Design the former for a contactor's 240 V coil. It also supports the magnet, which rests on it.

- Coil: 2,600 turns of 0.224 mm enamelled wire, wound by machine, with 0.3 mm of tape over it.
- It stands on a deck; the underside of the magnet's back is 32 mm above.
- The magnet's middle leg, 14 by 18 mm, reaches down into it and ends 6 mm above the deck. The outer legs' inner faces are 17.5 mm from the axis, on the 18 mm direction.
- The armature has legs of the same section and spacing. They rise to meet the magnet's through a slot in the deck, 14.8 mm wide and longer than the seat; the middle one moves 5 mm in the former's bore.
- A square seat, 34.9 mm across with rounded corners, locates it on the deck.
- Closing pulls the magnet down on it with about 130 N, many times a day.
- It must insulate coil from magnet, and not feed a fire.
- 3,000 a year.

Glass-filled PBT of flame class V0 injection moulds in thin walls and stays stiff next to a warm coil.

The flanges are 34.4 mm square. That leaves 0.3 mm to the magnet's outer legs and 0.25 to the seat on each side. They are up to 1.5 mm thick at the hub and thin to about 1.3 at the rim, which gives the mould's two slides their draft.

Between the flanges there is 29 mm of height. With 6.4 mm of build the window is 186 mm², against 2,600 × 0.224² ≈ 130 mm² for bare wire laid in a square pattern, so enamel and uneven layers have room.

The bore is moulded from both ends and is narrowest in the middle, where the leg still has about 0.2 mm a side. The armature's leg, near the lower end, has nearly 0.3. The hub's wall is at least 1.15 mm. The magnet's back is only 14 mm wide, like its leg, so it bears on just the two walls that it crosses: 2 × 14 × 1.15 ≈ 32 mm² for 130 N, or 4 MPa. Below, the deck's slot leaves the hub the other two walls to stand on, with about 44 mm², or 3 MPa. Glass-filled PBT bears both easily. A 0.8 mm fillet joins hub and flanges.

The part in build123d (millimetres):

```python
"""Bobbin. Stands on the deck and carries the magnet. The flanges thin toward the two slides of the mould.
Z counts from the contactor's mounting face, so the deck's top is at 45.5"""

from math import hypot, radians, tan
from build123d import *

DRAFT = 0.6
SIDES = (1, -1)
DECK = (42.5, 45.5)
STACK = 14
CORE_LEG = 9
CORE_BACK = 9
MAGNET_TOP = 86.5
BOBBIN_HALF, BOBBIN_R, BOBBIN_WALL, BOBBIN_ROOT, BOBBIN_Z = 17.2, 5, 1.5, 0.8, (DECK[1], MAGNET_TOP - CORE_BACK)
CUT = Mode.SUBTRACT


def span(half, middle=0):
    return middle - half, middle + half


def rise(sketch, z, draft=0, mode=Mode.ADD):
    """Extrudes a sketch from z[0] to z[1], up or down, narrowing by the draft."""
    solid = extrude(sketch, abs(z[1] - z[0]), dir=(0, 0, 1), taper=draft, mode=Mode.PRIVATE).solids()
    add([Pos(Z=z[0]) * (s if z[1] > z[0] else s.mirror(Plane.XY)) for s in solid], mode=mode)


def block(x, y, z, draft=0, mode=Mode.ADD, r=0):
    """A rectangular pad or pocket between the given limits."""
    with BuildSketch() as plan:
        with Locations((sum(x) / 2, sum(y) / 2)):
            sides = abs(x[1] - x[0]), abs(y[1] - y[0])
            RectangleRounded(*sides, r) if r else Rectangle(*sides)
    rise(plan.sketch, z, draft, mode)


def pocket(x, y, z, r=0):
    block(x, y, z, DRAFT, CUT, r)


def both_legs(leg):
    """The points of a symmetrical outline, from those of its right half."""
    return [(-p[0], *p[1:]) for p in leg[::-1]] + leg


z, rim = BOBBIN_Z, BOBBIN_WALL - BOBBIN_HALF * tan(radians(DRAFT))
with BuildPart() as part:
    with BuildSketch(Plane.XZ):
        for end, s in zip(z, SIDES):
            Polygon(*[*both_legs([(BOBBIN_HALF, end), (BOBBIN_HALF, end + s * rim)]), (0, end + s * BOBBIN_WALL)][::s], align=None)
    extrude(amount=BOBBIN_HALF, both=True)
    fillet(part.edges().filter_by(Axis.Z), BOBBIN_R)
    block(span(STACK / 2 + BOBBIN_WALL), span(CORE_LEG + BOBBIN_WALL), z, r=1.5)
    fillet(part.edges().filter_by(lambda edge: all(hypot(end.X, end.Y) < STACK for end in edge.vertices())), BOBBIN_ROOT)
    for end in z:
        pocket(span(STACK / 2 + 0.35), span(CORE_LEG + 0.35), (end, sum(z) / 2), r=0.6)

result = part.part
```
